We need the rod on which a thermal cycler's lid turns. It also has to hold together the friction brake that keeps the lid at any angle. Positions are along the axis, from the middle.

- Fixed knuckles: 30.5 to 55.5 and 71.5 to 90.5 mm on both sides, hollow, with 2.5 mm end walls.
- Lid plates: 91 to 93 mm on both sides. All bores are 6.2 mm.
- Brake, right side only: disc springs, the outer knuckle, the lid plate and four 0.5 mm washers, squeezed together. The springs are 5.1 mm long when free and must be held at 3.8 mm, where they give 255 N. One washer lies outside the plate, the springs inboard of the knuckle.
- The rod is pushed in from one side, after everything it carries is in place.
- A shove on the open lid can load each end with 240 N across the rod.
- Condensate and 70% ethanol may reach it.
- Quantity: 4,000 a year.

Because the rod goes in last, through 6.2 mm bores, what holds the disc springs can't be a fixed collar. I turn it from 6 mm stainless 303, which cuts easily and needs no plating against ethanol or condensate. It is 193 mm long, with 0.5 mm chamfers to find the bores.

Three grooves, 5 mm across and 0.8 mm wide, take clips that are pushed on from the side. The outer two start 93.5 mm from the middle. The third lies from 66.1 to 66.9 mm and holds the brake's inboard end. It is the distance between the two right-hand clips that sets the brake, and it must be 26.8 mm: 23 mm of solid parts and 3.8 mm of springs. The springs gain 255 N in 1.3 mm, so an error of 0.1 mm changes the squeeze by about 20 N.

The clips are 0.7 mm thick, and the springs push each against the far wall of its groove, which puts its face 0.1 mm behind the near wall. So I set the near walls 26.6 mm apart, not 26.8 mm. At 26.8 mm the clips would stand 27.0 mm apart, which would leave the springs 4.0 mm long and the squeeze at about 255 x 1.1 / 1.3 = 216 N.

The squeeze pulls on the groove's core with 255 / 19.6 = 13 MPa. A shove bends the rod between lid plate and knuckle wall, about 3 mm apart: 240 x 3 / 21 = 34 MPa. Both are small for this steel.

The part in CadQuery (millimetres):

```python
"""Hinge rod. Disc springs on its third clip squeeze a knuckle and a lid plate with 255 N, which brakes the lid with 0.5 N m."""

import cadquery as cq

ROD_D = 6
GROOVE_D = 5
CLIP_T = 0.7
FRAME_X = 93
KNUCKLES = ((30.5, 55.5), (71.5, 90.5))
BRAKE_T = 0.5
BRAKE_L = 3.8
ROD_CLIP = FRAME_X + BRAKE_T
BRAKE_X = KNUCKLES[1][0] - BRAKE_T - BRAKE_L
BRAKE_CLIP = BRAKE_X - BRAKE_T + 2 * (0.8 - CLIP_T)  # the springs push both clips to the far walls of their grooves


def axle(clip, *more):
    """A rod with a groove for a DIN 6799 size 5 clip at each end, and short of each further place."""
    bar = cq.Workplane("XY").circle(ROD_D / 2).extrude(clip + 3, both=True).edges("%CIRCLE").chamfer(0.5)
    for z in (clip + 0.8, -clip, *more):
        groove = cq.Workplane("XY", origin=(0, 0, z - 0.8)).circle(ROD_D).circle(GROOVE_D / 2).extrude(0.8)
        bar = bar.cut(groove)
    return bar


result = axle(ROD_CLIP, BRAKE_CLIP)
```
